Please design a throw-away closure for a rimless glass tube. It must seal the mouth.

Take the rim's top plane as datum, on the tube's axis:
- Tube: 12.8 to 13.0 mm outside, bore about 11 mm, outer edge rounded to about 0.45 mm.
- Room: 2 mm above the datum, 10 mm below it. Identical capped tubes stand all round at 17 mm centres and mustn't touch.

One thumb pushes it on (45 N at most) and takes it off (20 N at most). A straight pull of 5 N mustn't remove it after a week. One small chip in the glass mustn't cause a leak, and no wetted stopper may come out of the tube.

It sees 3,000 x g towards the tube's foot, -40 to 50 °C, water, 70% ethanol and dilute bleach. We need 5 million a year at under 1 cent each, in blue.

No stopper may come out, so the cap grips outside. To absorb 0.2 mm of tube spread, the wall is the spring: a 0.45 mm band of soft LDPE, blue and injection moulded.

Three rounded rings give three sealing lines. Their crests, 12.60, 12.52 and 12.62 mm, stretch by 3.0 to 3.8% on a 13.0 mm tube and still interfere on 12.8 mm. The middle one is tightest because the band bows out there. Undercuts stay below 5% of the bore, so the rings strip off a solid core without a seam.

A 12 degree funnel leads the rim in. Around it, a ribbed skirt carries the thumb's push from a 16.9 mm flange, which leaves 0.1 mm to the next cap. The ribs run lengthwise, so the cavity draws straight off.

The flat 0.8 mm top stops on the rim. Its central dimple sinks the gate's pip, and a pad beneath keeps the wall even. Grip after creep must be tested.

The part in CadQuery (millimetres):

```python
"""Cap. z runs up from the flange's underside; the brief's datum, the rim's top plane, is at z = 7.1."""

from math import cos, isclose, radians, sin, tan
import cadquery as cq

HEIGHT = 7.9
WALL = 0.8
BAND_D = 14.1  # at the shoulder
BAND_T = 0.45  # between the rings; the band is the hoop spring that the thumb must stretch
DRAFT = 1
CORNER_R = 0.7
SHOULDER_Z = 4.4
SHOULDER_SLOPE = 30
SHOULDER_R = 0.2
SKIRT_D = 14.4  # at the shoulder
FLARE = 10
FLANGE_D = 16.9  # clears its neighbours at the pitch of 17 that racks for 13 mm tubes have
FLANGE_T = 0.3
BLEND_R = 0.3
RIBS = 48
RIB_FOOT_H, RIB_FOOT_W = 0.45, 0.4
RIB_TOP_H, RIB_TOP_W = 0.3, 0.3
RIB_ROOT_R = 0.12
RIB_SINK = 0.03  # of the root into the skirt
TUBE_D = 13.0
INTERFERENCES = (0.4, 0.48, 0.38)  # on the diameter; the band bows out between the stiff skirt and top
RING_Z = 4.0  # the one next to the skirt
RING_PITCH = 1.15
FUNNEL = 12  # from the mouth to the first crest: the tube's lead-in
FLANK = 45  # the other flanks, which strip off the core over an undercut of under 5%
CREST_R = 0.3
ROOT_R = 0.2
DIMPLE_D = 2.5
DIMPLE_DEPTH = 0.3
DIMPLE_R = 0.5
PIP_D = 0.6
PIP_H = 0.15
GATE_D = 0.5  # the pip's top, where the pin gate tears off
PAD_D = 3.3  # under the dimple, to keep the wall even
CEILING_Z = HEIGHT - WALL  # the tube's rim stops here
FLOOR_Z = HEIGHT - DIMPLE_DEPTH


def band_r(z):
    return BAND_D / 2 - (z - SHOULDER_Z) * tan(radians(DRAFT))


def skirt_r(z):
    return SKIRT_D / 2 + (SHOULDER_Z - z) * tan(radians(FLARE))


def ring(z, interference, lead):
    """A seal ring's corners before rounding: the foot of its lead-in, its apex and the foot of its back."""
    reach = CREST_R / cos(radians(lead + FLANK) / 2)
    tilt = radians(lead - FLANK) / 2
    r = (TUBE_D - interference) / 2 + CREST_R - reach * cos(tilt)
    z = z - reach * sin(tilt)
    bore = band_r(z) - BAND_T
    return (bore, z - (bore - r) / tan(radians(lead))), (r, z), (bore, z + (bore - r) / tan(radians(FLANK)))


def round_corner(sketch, corner, radius):
    """Round the sketch's corner at the given point."""
    return sketch.vertices(cq.NearestToPointSelector((*corner, 0))).fillet(radius).reset()


rib = cq.Workplane("XY")
for z, height, width in ((0, RIB_FOOT_H, RIB_FOOT_W), (SHOULDER_Z, RIB_TOP_H, RIB_TOP_W)):
    side = width / 2
    root = side + RIB_ROOT_R
    back = side + 1.5 * RIB_ROOT_R
    tip = height + RIB_SINK
    rib = (
        rib.copyWorkplane(cq.Workplane("XY", origin=(skirt_r(z) - RIB_SINK, 0, z)))
        .moveTo(-WALL, -back)
        .lineTo(0, -back)
        .lineTo(0, -root)
        .tangentArcPoint((RIB_ROOT_R, -side), relative=False)
        .lineTo(tip - side, -side)
        .threePointArc((tip, 0), (tip - side, side))
        .lineTo(RIB_ROOT_R, side)
        .tangentArcPoint((0, root), relative=False)
        .lineTo(0, back)
        .lineTo(-WALL, back)
        .close()
    )
rib = rib.loft()

# Flange, skirt, band and top
foot, corner = (skirt_r(FLANGE_T), FLANGE_T), (band_r(HEIGHT), HEIGHT)
outside = cq.Sketch().polygon([
    (0, 0), (FLANGE_D / 2, 0), (FLANGE_D / 2, FLANGE_T), foot, (SKIRT_D / 2, SHOULDER_Z),
    (BAND_D / 2, SHOULDER_Z), corner, (0, HEIGHT), (0, 0),
]).reset()
outside = round_corner(outside, foot, BLEND_R)
outside = round_corner(outside, corner, CORNER_R)
cap = cq.Workplane("XZ").placeSketch(outside).revolve(360, (0, 0, 0), (0, 1, 0))

# Ribs, and one slope over their ends and the shoulder
cap = cap.union(cq.Workplane("XY").polarArray(0, 0, 360, RIBS).eachpoint(lambda loc: rib.val().moved(loc)))
fall = (FLANGE_D - BAND_D) / 2 * tan(radians(SHOULDER_SLOPE))
slope = (
    cq.Workplane("XZ")
    .polyline([(BAND_D / 2, SHOULDER_Z), (FLANGE_D / 2, SHOULDER_Z - fall), (FLANGE_D / 2, HEIGHT)])
    .close()
    .revolve(360, (0, 0, 0), (0, 1, 0))
)
cap = cap.cut(slope)
cap = cap.edges().filter(lambda edge: isclose(edge.Center().z, SHOULDER_Z, abs_tol=1e-6)).fillet(SHOULDER_R)

# Funnel and bore, with the seal rings left standing and the mouth rounded
rings = [ring(RING_Z + i * RING_PITCH, tight, FLANK if i else FUNNEL) for i, tight in enumerate(INTERFERENCES)]
crests = [apex for _, apex, _ in rings]
mouth = (crests[0][0] + crests[0][1] * tan(radians(FUNNEL)), 0)
corners = [*sum(rings, ())[1:], (band_r(CEILING_Z) - BAND_T, CEILING_Z)]
inside = cq.Sketch().polygon([(0, 0), mouth, *corners, (0, CEILING_Z), (0, 0)]).reset()
for corner in corners:
    inside = round_corner(inside, corner, CREST_R if corner in crests else ROOT_R)
cap = cap.cut(cq.Workplane("XZ").placeSketch(inside).revolve(360, (0, 0, 0), (0, 1, 0)))
cap = cap.faces("<Z").edges(cq.selectors.RadiusNthSelector(0)).fillet(BLEND_R)

# Pad, dimple and pip at the gate
pad = cq.Solid.makeCone(PAD_D / 2 - DIMPLE_DEPTH, PAD_D / 2, DIMPLE_DEPTH, cq.Vector(0, 0, FLOOR_Z - WALL))
cap = cap.union(cq.Workplane(obj=pad))
cap = (
    cap.edges(cq.selectors.BoxSelector(
        (-PAD_D, -PAD_D, FLOOR_Z - WALL - 0.1), (PAD_D, PAD_D, CEILING_Z + 0.1), boundingbox=True
    ))
    .edges("%CIRCLE")
    .fillet(DIMPLE_R)
)
dimple = cq.Solid.makeCone(DIMPLE_D / 2 - DIMPLE_DEPTH, DIMPLE_D / 2, DIMPLE_DEPTH, cq.Vector(0, 0, FLOOR_Z))
cap = cap.cut(cq.Workplane(obj=dimple).faces("<Z").edges().fillet(DIMPLE_R))
pip = cq.Solid.makeCone(PIP_D / 2, GATE_D / 2, PIP_H, cq.Vector(0, 0, FLOOR_Z))
cap = cap.union(cq.Workplane(obj=pip))

result = cap
```
